A brake caliper on a slewing head is bolted to an upright steel plate, and an end stop hits that caliper sideways with up to 16 kN, from either direction. Design the piece that carries this push from the plate into the round flange beside it. One goes on each side of the plate, so we need 120 a year for 60 machines.

Datum is the flange's axis and underside. The flange is steel, 240 mm across and 20 mm thick. The plate is 70 mm wide and 15 mm thick. It stands square to a radius, with its faces 121 and 136 mm from the axis, and runs from 44 mm below the underside to 66 mm above it. The caliper covers its outer face. A separate rib braces the plate against tilting. The stop sweeps past 28 mm below the underside, so keep above that. It meets the caliper 173 mm from the axis, and its push is centred 51.5 mm below the underside. Indoors.

The push runs sideways along the plate, so the shortest path is a flat gusset in the corner between the plate's edge and the flange's rim. I laser-cut it from S235 and weld it to both.

One edge follows the rim at 120 mm radius, from 17 to 42 degrees off the plate's centre line, which gives a 52 mm seam. The other lies against the plate's edge and ends flush with its outer face, so the caliper still seats.

The gusset is 15 mm thick and sits 3 mm above the flange's underside, within the 20 mm rim. That leaves only 3 and 2 mm of rim for fillet welds, whose throats add up to 3.5 mm against 15 mm of gusset. Square edges couldn't be welded strongly enough, so after cutting, both welded edges are bevelled, 7 mm deep at 45 degrees from both faces. The 1 mm root left between the bevels melts into the welds, which go through the full thickness. The weld is ground flush on the plate's outer face. The tightest section is at the plate's edge, 15 x 15 mm. If one gusset took the whole push, it would see 16,000 / 225 = 71 MPa. The hit also twists the plate, as it lands 44.5 mm outside the middle of this section and 62 mm below it. Across the 70 mm between the two gussets, that puts 10.2 kN radially and 14.2 kN vertically on each, together 17.5 kN or 78 MPa of shear. Combined, √(71² + 3 x 78²) = 153 MPa, against a yield of 235 MPa. But that is only the section at the plate's edge. The vertical 14.2 kN also acts 33 mm to one side of the rim seam's middle, and twists the 52 x 15 mm section there with 470 N m. That is about 146 MPa of shear, equal to √3 x 146 = 253 MPa, so the gussets can't take the tilt alone. The rib has to: it and its welds must be sized for 16 kN x 62 mm = 990 N m. With the tilt on the rib, the radial 10.2 kN leaves 45 MPa of shear at the plate's edge, and √(71² + 3 x 45²) = 105 MPa. Both outer corners end in blunt toes, 8 and 16 mm long, so the weld doesn't run out on a thin point.

CAD program (build123d, mm):

```python
"""Brake gusset. Coped to the flange, whose axis is the origin; the plate stands on x.

z = 0 is the gusset's lower face, 3 mm above the flange's underside. The plate's other side takes the same piece turned over.
"""

import math
from build123d import *

FLANGE_D = 240
YOKE_W = 70
SLEW_BRAKE_R = 136  # flange's axis to the plate's outer face, which the caliper is screwed to
BRAKE_GUSSET_T = 15
BRAKE_GUSSET_ARC = 42
BRAKE_GUSSET_TOE = 8
BRAKE_GUSSET_BEVEL = 7  # from both faces, for welds through the full thickness; leaves a 1 mm root
UP = (0, 0, 1)

rim, side = FLANGE_D / 2, YOKE_W / 2
start = math.degrees(math.asin(side / rim))
with BuildPart() as gusset:
    with BuildSketch():
        with BuildLine():
            seam = CenterArc((0, 0), rim, start, BRAKE_GUSSET_ARC - start)
            toe = PolarLine(seam @ 1, BRAKE_GUSSET_TOE, BRAKE_GUSSET_ARC)
            Polyline(toe @ 1, (SLEW_BRAKE_R, side + 2 * BRAKE_GUSSET_TOE), (SLEW_BRAKE_R, side), seam @ 0)
        make_face()
    extrude(amount=BRAKE_GUSSET_T, dir=UP)
    chamfer(gusset.edges().filter_by(GeomType.CIRCLE) + gusset.edges().filter_by(Axis.X), BRAKE_GUSSET_BEVEL)  # along the rim and along the plate

result = gusset.part
```
